A push cleaner's tape reels and slider lie in a tray that needs a cover, 100,000 a year. Positions are in mm, with x from the tool's rear, y from its axis and z from mid-height. The tray's rim is at z = 4.1, and four 1.6 mm studs rise through it at (22, −7.1), (61, −14.5), (39, 3.2) and (86.9, −8.65), to be headed over the cover. At the first two, reel hubs 5.2 mm across end at z = 3.6 and must not lift. A rack whose top is at z = −2.1 passes under (75.2, −8.4) and must stay down in mesh. Above, the outer shells have a 1.8 × 5.5 slot at (51.5, −4.7), through which they push forward with 50 N while a nozzle stops at x = 92, and a 13 × 6.5 window at (31.7, −8.5) that shows the supply reel. The nozzle runs in a collar, whose bore starts at x = 91.3 with a radius of 6.24. The shells' crowned roofs rest on the cover at six places, where they lie at about z = 6.0 to 6.7.

The user looks through this cover, so it is moulded in clear polycarbonate. It is a 1.1 mm plate, parted at its underside, with 1.8 mm holes that drop over the studs.

Two low bosses, 0.4 mm high, come down to z = 3.7 and leave 0.1 mm of play above the reel hubs. Only the bosses touch, so the rest of each reel runs clear of the plate. A 2 mm pin reaches down to z = −2.0, just above the rack, and keeps it from climbing out of mesh.

On top, a pane of 12.8 × 6.3 mm fills the shell's window. It is hollow underneath, which keeps its walls near 1.1 mm, save for 1.8 mm at the sloped rear end, and avoids a sink mark where the user looks. Six 2 mm feet around it end 0.05 mm below the shells' roofs and hold them up under the hand's grip. The barb for the slot is 5.3 mm wide. It bears the 50 N on its upright rear face, its chamfered front lets the shell slide over, and a tongue at the plate's front edge stops the nozzle.

The part in FreeCAD (millimetres):

```python
"""Chassis lid. The base's studs are staked over it. Two bosses bear on the reels' hubs, and a pin holds the rack down"""

from math import asin, atan2, cos, degrees, radians, sin, tan
import FreeCAD as App
import Part
from FreeCAD import Vector

HALF = 8.5
DRAFT = 0.6
PLAY = 0.1
REAR, FLANK = (21, -8.5), 12
DISC = (62.5, -8.5)
SEAM_R = 20.5
WINDOW, WINDOW_L, WINDOW_W = (31.7, -8.5), 13, 6.5
SLOT, SLOT_L, SLOT_W = (51.5, -4.7), 1.8, 5.5
CORE_ANGLE = FLANK + 1  # the rear shell's room opens this way, past its waist
ACROSS = (-40, -24, -8.5, 0, 7, 14)
FRONT_ROOF = [(0, 4.6, 6.7, 7.4, 7.05, 6.4, 4.6), (62, 3.9, 6.05, 6.8, 6.45, 5.8, 4.0), (84, 2.4, 5.5, 6.55, 6.2, 5.55, 3.7),
              (110, -1.0, 2.8, 5.7, 5.9, 5.2, 3.0)]
REAR_ROOF = [(0, -1.2, 3.2, 4.5, 4.1, 3.1, 1.5), (9, 0.2, 4.9, 6.1, 5.7, 4.8, 3.1), (22, 1.8, 5.7, 6.8, 6.4, 5.7, 4.1),
             (46, 5.0, 6.45, 7.05, 6.65, 5.95, 4.35), (100, 6.0, 7.05, 7.65, 7.25, 6.55, 4.95)]
BORE_START, TONGUE_L, TONGUE_W = 91.3, 0.8, 6.6
CASE_END = BORE_START - PLAY
CASE, PLATE, BARB_TOP, BARB_FOOT, CASE_R = 5.2, 1.1, 7.5, 12, 15.6
FLOOR, DECK = PLATE - CASE, -2.1  # the slider runs between these levels, under the tape
SUPPLY = (22, -7.1)
TAKE_UP = (61, -14.5)
AXLE_D = 3
PIN_D = 2
ROLLER_R = 2.3
TAPE_T = 0.1
RUN = 1.6
WRAP = ROLLER_R + TAPE_T / 2
FIXED_POST = (86.9, -RUN - 3 * WRAP)
RACK_KEEPER = (75.2, -8.4)
GUIDES = [(39, RUN + AXLE_D / 2 + PLAY), (45, RUN - AXLE_D / 2 - PLAY)]
STUDS = [SUPPLY, TAKE_UP, GUIDES[0], FIXED_POST]
STUD_D = 1.6
FEET = [(15, 0), (15, -15), (34, 1), (34, -18), (57, -22), (57, 3)]
GATE_ROOM = 0.4  # over each gate's vestige
DRUM_WALL = 1
REEL_TOP = -FLOOR - GATE_ROOM - PLAY
HUB_R = AXLE_D / 2 + PLAY + DRUM_WALL

UP = Vector(0, 0, 1)
SLOPE = tan(radians(DRAFT))


def polar(centre, r, angle):
    return centre[0] + r * cos(radians(angle)), centre[1] + r * sin(radians(angle))


def post(at, d, z0, z1):
    """A drafted round post, d across at z0."""
    height = abs(z1 - z0)
    return Part.makeCone(d / 2, d / 2 - height * SLOPE, height, Vector(*at, z0), Vector(0, 0, z1 - z0))


def vault(rows):
    """All that lies under a crowned face."""
    sections = []
    for x, *heights in rows:
        points = [Vector(x, y, z) for y, z in zip(ACROSS, heights)]
        crown = Part.BSplineCurve()
        crown.interpolate(points)
        corners = [points[-1], Vector(x, ACROSS[-1], -4), Vector(x, ACROSS[0], -4), points[0]]
        lines = [Part.LineSegment(a, b).toShape() for a, b in zip(corners, corners[1:])]
        sections.append(Part.Wire([crown.toShape()] + lines))
    return Part.makeLoft(sections, True, True)


def profile(points, y, half_width):
    """A side view's outline, given thickness evenly about y."""
    corners = [Vector(x, y - half_width, z) for x, z in points]
    return Part.Face(Part.makePolygon(corners + corners[:1])).extrude(Vector(0, 2 * half_width, 0))


def case_block(rim):
    """The case's plan from its rim to its top, drafted, with a chamfer round the top."""
    top, waist = SUPPLY[1] + CASE_R, degrees(asin((TAKE_UP[1] - SUPPLY[1] + CASE_R) / CASE_R))
    neck, heel = polar(TAKE_UP, CASE_R, waist - 180), polar(TAKE_UP, CASE_R, -50)
    knee, toe = (82, -18.5), (CASE_END, -13.4)
    lean1 = degrees(atan2(knee[1] - heel[1], knee[0] - heel[0]))
    lean2 = degrees(atan2(toe[1] - knee[1], toe[0] - knee[0]))

    # the arcs' centres and sweeps, by the point each starts from; inner corners are rounded as the plan shrinks
    arcs = {
        0: (SUPPLY, 180),
        2: (neck, waist - 90),
        3: (TAKE_UP, 130 - waist),
        4: (heel, lean1 - 40),
        6: (knee, lean2 - lean1),
    }

    def outline(z, inset):
        last = polar(knee, inset, lean2 + 90)
        end = CASE_END - inset
        points = [
            (SUPPLY[0], top - inset),
            (SUPPLY[0], SUPPLY[1] - CASE_R + inset),
            polar(neck, inset, 90),
            polar(neck, inset, waist),
            polar(heel, inset, 130),
            polar(heel, inset, lean1 + 90),
            polar(knee, inset, lean1 + 90),
            last,
            (end, last[1] + (end - last[0]) * tan(radians(lean2))),
            (end, top - inset),
        ]
        return [Vector(x, y, z) for x, y in points]

    def cap(points):
        edges = []
        for i, start in enumerate(points):
            end = points[(i + 1) % len(points)]
            if start.distanceToPoint(end) < 1e-6:
                continue
            if i in arcs:
                centre, sweep = arcs[i]
                centre = Vector(*centre, start.z)
                middle = centre + App.Rotation(UP, sweep / 2).multVec(start - centre)
                edges.append(Part.Arc(start, middle, end).toShape())
            else:
                edges.append(Part.LineSegment(start, end).toShape())
        return Part.Face(Part.Wire(edges))

    chamfer = 0.4
    levels = [
        outline(rim, 0),
        outline(CASE - chamfer, (CASE - chamfer - rim) * SLOPE),
        outline(CASE, (CASE - rim) * SLOPE + chamfer),
    ]
    faces = [cap(levels[0]), cap(levels[-1])]
    for low, high in zip(levels, levels[1:]):
        for i in range(len(low)):
            j = (i + 1) % len(low)
            if i in arcs:
                centre, sweep = arcs[i]
                faces.append(Part.LineSegment(low[i], high[i]).toShape().revolve(Vector(*centre, 0), UP, sweep))
            else:
                faces.append(Part.Face(Part.makePolygon([low[i], low[j], high[j], high[i], low[i]])))
    return Part.makeSolid(Part.makeShell(faces))


def pane_hollow():
    (x, y), long, wide = WINDOW, WINDOW_L / 2 - PLAY - PLATE, WINDOW_W / 2 - PLAY - PLATE
    long -= 0.35
    height = BARB_TOP - PLATE + FLOOR
    inset = height * SLOPE
    hollow = Part.makeWedge(
        -long, 0, -wide, -wide + inset, -long + inset,
        long, height, wide, wide - inset, long - inset,
    )
    hollow.rotate(Vector(0, 0, 0), Vector(1, 0, 0), 90)
    hollow.translate(Vector(x + 0.35, y, -FLOOR))
    return hollow


def case_half(rim):
    """A chassis half from its rim up, with feet, a tongue that sits in the collar, and the window pane and barb that the shells snap on."""
    (wx, wy), (sx, sy) = WINDOW, SLOT
    pane, barb, catch = (WINDOW_L / 2 - PLAY, WINDOW_W / 2 - PLAY), SLOT_L / 2 - PLAY, BARB_TOP

    half = case_block(rim)

    tongue = Part.makeBox(TONGUE_L + 1, TONGUE_W, CASE + FLOOR, Vector(CASE_END - 1, -TONGUE_W / 2, -FLOOR))
    window = profile(
        [(wx - pane[0], CASE), (wx + pane[0], CASE), (wx + pane[0], catch), (wx - pane[0] + 2.5, catch), (wx - pane[0], catch - 1)],
        wy,
        pane[1],
    )
    half = half.fuse(tongue).fuse(window).cut(pane_hollow())

    # the barb takes the hand's push, and its long foot spreads it
    hook = profile(
        [(sx - barb, CASE), (sx + BARB_FOOT, CASE), (sx + barb, CASE + PLATE), (sx + barb, catch - 0.7), (sx - barb + 0.4, catch), (sx - barb, catch)],
        sy,
        SLOT_W / 2 - PLAY,
    )
    half = half.fuse(hook)

    front = vault(FRONT_ROOF)
    front.translate(Vector(0, 0, -PLAY / 2))
    rear = vault(REAR_ROOF)
    rear.rotate(Vector(*REAR, 0), UP, CORE_ANGLE)
    rear.translate(Vector(0, 0, -PLAY / 2))
    for at in FEET:
        roof = rear if at[0] < DISC[0] - SEAM_R else front
        half = half.fuse(post(at, PIN_D, CASE, HALF).common(roof))
    return half


part = case_half(-FLOOR)
for at in (SUPPLY, TAKE_UP):
    part = part.fuse(post(at, 2 * HUB_R, -FLOOR, REEL_TOP + PLAY))
part = part.fuse(post(RACK_KEEPER, PIN_D, -FLOOR, DECK + PLAY))
for at in STUDS:
    part = part.cut(Part.makeCylinder(STUD_D / 2 + PLAY, 2 * HALF, Vector(*at, -HALF)))

result = part.removeSplitter()
Part.show(result)
```
